Where a toy dragonfly's tail begins, a round joint-like piece sits on a fore-and-aft cross axle, 4.8 mm with 1.85 mm arms, between a bush and a fork that stand 11.0 mm apart. It also carries two small side plates, 7.8 mm high, on a second such axle that lies crosswise, 15.8 mm long; the plates' inner faces are 8.2 mm apart. Below the first axle, the fork's underside is at 3.7 mm, and the plates must pass under it. A hose of 7 mm diameter runs aft below, midway between the plates; its top is 12.6 mm below the first axle where it passes the second, and 11.5 at the plates' aft ends. The round piece bears only the plates' weight, indoors, and goes on by hand with up to 60 N. Make 50,000 a year.

The plates decide where the second axle goes. Half their height below the fork is 3.7 + 3.9 = 7.6 mm, but there their upper edge would touch it, with no play. So the axle lies 0.2 mm lower, at 7.8 mm, which gives 0.1 mm for each of the two faces. A lug of 7.2 mm width hangs down there, 1.5 mm aft of the ball's middle, with a cross hole through it.

The plates reach down to 7.8 + 3.9 = 11.7 mm, with the hose between them and 0.6 mm clear on each side, and the lug to 7.8 + 3.6 = 11.4 mm, still over 1 mm above the hose.

The body is a ball of 12.8 mm diameter. It is cut flat at both ends to 10.8 mm, to fit between bush and fork, and on both sides to 8 mm, to fit between the plates. Each side has a shallow round recess.

Both cross holes are tight only over their middle 2.8 mm, so that the long one can still be pushed onto its axle by hand.

It is injection moulded in ABS. The mould parts at mid thickness and forms the lug's hole, and two side cores meet in the long one.

The model, in CadQuery:

```python
"""Knuckle. A ball on the tail's axle, with a lug under it; y is up."""

import math
import cadquery as cq

PITCH = 8
PLAY = 0.1  # off each face, so that neighbours never bind
THICK = PITCH - 2 * PLAY
AXLE, ARM = 4.8, 1.85  # the standard cross axle
GRIP = 0.05  # interference of pins, axles, bars and studs
RELIEF = 0.05
SEAT_LAND = 2.8
DRAFT = 0.7
LEAN = math.tan(math.radians(DRAFT))
KNUCKLE_LONG = 10.8


def turned(*profile):
    """A round feature about z, from its (radius, z) profile."""
    return cq.Workplane("XZ").polyline(profile).close().revolve(360, (0, 0), (0, 1))


def cross_socket(long, d=AXLE - GRIP):
    """Its ends grip the tips of an axle's arms; the flanks are clear, and only carry the torque."""
    return (
        cq.Workplane()
        .box(AXLE + 1, ARM + RELIEF, long)
        .union(cq.Workplane().box(ARM + RELIEF, AXLE + 1, long))
        .intersect(cq.Workplane().circle(d / 2).extrude(long, both=True))
    )


def cross_hole(thick=THICK, lead=0.25):
    """A cross hole that runs through, with a lead-in at each end. It grips on a land in the middle, and clears the axle's tips beyond it."""
    end = thick / 2
    clear = cross_socket(thick, AXLE + RELIEF).cut(cq.Workplane().box(PITCH, PITCH, SEAT_LAND))
    lead_in = turned((0, end + 0.3), (2.75, end + 0.3), (2.55, end - lead), (0, end - lead))
    return cross_socket(thick).union(clear).union(lead_in).union(lead_in.mirror("XY"))


KNUCKLE_LUG = (1.5, -7.8)  # its side plates pass under the tail fork with 0.2 of play

# The ball, with drafted flats at its sides
side = KNUCKLE_LONG / 2
edge = side - LEAN * PITCH / 2
ball = (
    cq.Workplane("XZ")
    .polyline(
        [
            (side, 0),
            (edge, PITCH / 2),
            (-edge, PITCH / 2),
            (-side, 0),
            (-edge, -PITCH / 2),
            (edge, -PITCH / 2),
        ]
    )
    .close()
    .extrude(7, both=True)
    .intersect(cq.Workplane().sphere(6.4))
)

lug = (
    cq.Workplane()
    .center(KNUCKLE_LUG[0], KNUCKLE_LUG[1] + 2)
    .slot2D(4 + 7.2, 7.2, 90)
    .extrude(THICK / 2, both=True, taper=DRAFT)
)

dish = turned((0, 3.3), (2.9, 3.3), (3.1, 4.2), (0, 4.2))

result = (
    ball.union(lug)
    .cut(cross_hole(KNUCKLE_LONG).rotate((0, 0, 0), (0, 1, 0), 90))
    .cut(cross_hole(THICK, 1).translate((*KNUCKLE_LUG, 0)))
    .cut(dish)
    .cut(dish.mirror("XY"))
)
```
